Design the centre of a driven wheel. Datum: the tread's inner end, on the wheel axis, with z pointing outward.

- Tread: polyurethane, 330 outside, 270 inside, 130 wide, bonded on by a wheel coater.
- Wheel reducer: its output face lies at z = 100 and is 184 across, with a 60 mm spigot 18 long and eight M12 threads on a 150 circle, the first at 22.5°.
- The reducer's fixed housing sits inside the wheel: 226 across up to z = 24, then 200 across up to z = 72.

The wheel carries 26 kN at rest. It may lock while driving, with 10 kN at the tread, and it scrubs sideways when steered. Drive torque peaks at 1700 N·m. Floors are dry concrete. Quantity: 40 a year.

The shape is a deep cup: a rim 130 mm wide, with a web far off centre to reach the reducer's face. Cutting that from solid would waste most of a 270 mm billet, so at 40 a year a simple sand pattern pays. Ductile iron takes the shocks of a locked wheel.

The rim is 19 mm thick at the web. Inside, 1.5° of draft opens it toward the reducer, and leaves 5 mm around the 226 mm housing. The web is 14 mm, and thickens to 18 mm where the eight screws clamp. That also matches the spigot's length. Corners between web, rim and boss have 5 mm blends.

The tread's seat and the 60 mm pilot are turned in one chucking, so the tyre runs true. The first 16 mm of the rim is 2 mm smaller in radius. It gives the lathe a grip.

CAD program (FreeCAD, mm):

```python
"""Drive hub."""

import math

import FreeCAD as App
import Part
from FreeCAD import Vector


def row(first, pitch, count):
    return [first + pitch * i for i in range(count)]


def circle(diameter, angles, about=(0, 0)):
    return [(about[0] + diameter / 2 * math.cos(math.radians(a)), about[1] + diameter / 2 * math.sin(math.radians(a))) for a in angles]


CLEAR = {3: 3.4, 4: 4.5, 5: 5.5, 6: 6.6, 8: 9, 10: 11, 12: 13.5, 16: 17.5, 20: 22}  # ISO 273, medium
LEAD_IN = 1
HUB_D = 270
DRIVE_W = 130
WHEEL_FLANGE, HUB_WEB, WHEEL_SCREWS = 35, 18, circle(150, row(22.5, 45, 8))
Z = Vector(0, 0, 1)


def holes(d, span, points):
    return [Part.makeCylinder(d / 2, span[1] - span[0], Vector(x, y, span[0]), Z) for x, y in points]


def turned(profile):
    """A closed list of (radius, z), or (radius, z, fillet), revolved about z."""
    points = [Vector(corner[0], 0, corner[1]) for corner in profile]
    corners = []  # where each corner starts, its arc if any, and where it ends
    for i, corner in enumerate(profile):
        p = points[i]
        if len(corner) == 2:
            corners.append((p, None, p))
            continue
        blend = corner[2]
        back = (points[i - 1] - p).normalize()
        ahead = (points[(i + 1) % len(points)] - p).normalize()
        half = back.getAngle(ahead) / 2
        inward = (back + ahead).normalize()
        start = p + back * (blend / math.tan(half))
        middle = p + inward * (blend / math.sin(half) - blend)
        end = p + ahead * (blend / math.tan(half))
        corners.append((start, Part.Arc(start, middle, end).toShape(), end))

    edges = []
    for i, (start, arc, end) in enumerate(corners):
        if arc:
            edges.append(arc)
        edges.append(Part.LineSegment(end, corners[(i + 1) % len(corners)][0]).toShape())
    return Part.Face(Part.Wire(edges)).revolve(Vector(0, 0, 0), Z, 360)


WHEEL_PILOT = 60
HUB_R, HUB_RIM, HUB_LAND, HUB_BLEND, HUB_DRAFT = HUB_D / 2, 116, 16, 5, 1.5  # cast wheel centres
WEB_Z = DRIVE_W / 2 + WHEEL_FLANGE
# three spans along z (rim, web, boss), then the boss's radius and slope
DRIVE_CENTRE = ((0, DRIVE_W), (WEB_Z + 2, WEB_Z + HUB_WEB - 2), (WEB_Z, WEB_Z + HUB_WEB), 98, 60)


def cast_face(centre, side):
    """The face that stays as cast, from the rim to the boss; side 0 is the lower one."""
    rim, web, boss_end = (span[side] for span in centre[:3])
    boss_r, boss_slope = centre[3:]
    return [(HUB_RIM + abs(rim - web) * math.tan(math.radians(HUB_DRAFT)), rim), (HUB_RIM, web, HUB_BLEND), (boss_r, web, HUB_BLEND),
            (boss_r - abs(boss_end - web) * math.tan(math.radians(boss_slope)), boss_end)]


def hub_profile(centre, bore):
    """A narrower land at one end is the lathe's grip; the tread is cast over it."""
    wide = centre[0][1]
    tread = [(HUB_R - 2, 0), (HUB_R - 2, HUB_LAND), (HUB_R, HUB_LAND + 2), (HUB_R, wide - LEAD_IN), (HUB_R - LEAD_IN, wide)]
    return tread + cast_face(centre, 1) + bore + cast_face(centre, 0)[::-1]


DRIVE_HUB_PROFILE = hub_profile(DRIVE_CENTRE, [(WHEEL_PILOT / 2, WEB_Z + HUB_WEB), (WHEEL_PILOT / 2, WEB_Z + LEAD_IN), (WHEEL_PILOT / 2 + LEAD_IN, WEB_Z)])

part = turned(DRIVE_HUB_PROFILE)
part = part.cut(holes(CLEAR[12], (WEB_Z, WEB_Z + HUB_WEB), WHEEL_SCREWS))

result = part
Part.show(result)
```
